A rover's emergency-stop box overhangs the edge of its deck, and this part carries it. Dimensions are from the box's centre. The box is 68 mm square and has two M4 threads, 9 mm deep, in its underside, 20 mm to either side and 27 mm inboard. The deck is 2 mm sheet and flat; a vertical side panel's outer face lies 9 mm outboard, with its top level with the deck. The deck offers two holes for 4.2 mm tapping screws, 42 mm to either side and 12 mm inboard. People hit the button hard: allow 200 N downward, as much as 18 mm outboard of the centre. It lives outdoors, and one is made a year.

The box's threads face down and can't be reached once it is on the deck. So the box is screwed to a tray first, and the tray is then screwed down from above, through ears that stand out past the box.

I print it in nylon powder, which forms the plate, the ears and the rib under the overhang together. The plate is 68 mm square and 4 mm thick. Countersinks on its underside let it lie flat, and M4 × 12 screws reach 8 mm into the box. The ears span 98 mm, which leaves the screw heads 4 mm clear of the box.

A blow 18 mm out lands 9 mm beyond the panel. That is 1.8 N·m, and with the screws 21 mm inboard of the panel it lifts each by only 43 N. Under the overhang a 52 mm wide tapered rib stiffens the plate and runs 16 mm down the panel, 0.3 mm from it, so it also stops the tray from being pushed inward.

The part in CadQuery (millimetres):

```python
"""Stop tray. Carries the stop box out over the deck's edge; its lip lies down the side panel."""

import cadquery as cq

CLEAR = {2.5: 2.9, 3: 3.4, 4: 4.5, 5: 5.5, 6: 6.6, 8: 9}
SHEET_CLEAR = 4.8
SHEET = 2
BODY_Y = 148
STOP_AT, STOP_BOX, STOP_FIX, STOP_TRAY_T = (246, -141), 68, (20, 27), 4


def both(x):
    return (-x, x)


def countersunk(body, d, head=None):
    head = head or round(2.24 * d + 0.1, 1)
    return body.cskHole(CLEAR[d], head, 90)


STOP_TRAY_SCREWS = [(x, 12) for x in both(42)]

edge = -BODY_Y - SHEET - 0.3 - STOP_AT[1]

plate = (
    cq.Workplane("XY")
    .box(STOP_BOX, STOP_BOX, STOP_TRAY_T, centered=(True, True, False))
    .edges("|Z")
    .fillet(5)
)
ears = (
    cq.Workplane("XY")
    .center(0, STOP_TRAY_SCREWS[0][1])
    .slot2D(98, 16)
    .extrude(STOP_TRAY_T)
)
lip = (
    cq.Workplane("YZ")
    .polyline([(edge, 0), (edge - 22, 0), (edge - 4, -16), (edge, -16)])
    .close()
    .extrude(26, both=True)
)

p = plate.union(ears).union(lip)
p = (
    p.copyWorkplane(cq.Workplane("XY", origin=(0, 0, STOP_TRAY_T)))
    .pushPoints(STOP_TRAY_SCREWS)
    .hole(SHEET_CLEAR)
)
# seen from below, local y runs along -Y
below = cq.Workplane(cq.Plane(origin=(0, 0, 0), xDir=(1, 0, 0), normal=(0, 0, -1)))
p = countersunk(
    p.copyWorkplane(below).pushPoints([(x, -STOP_FIX[1]) for x in both(STOP_FIX[0])]), 4
)

result = p
```
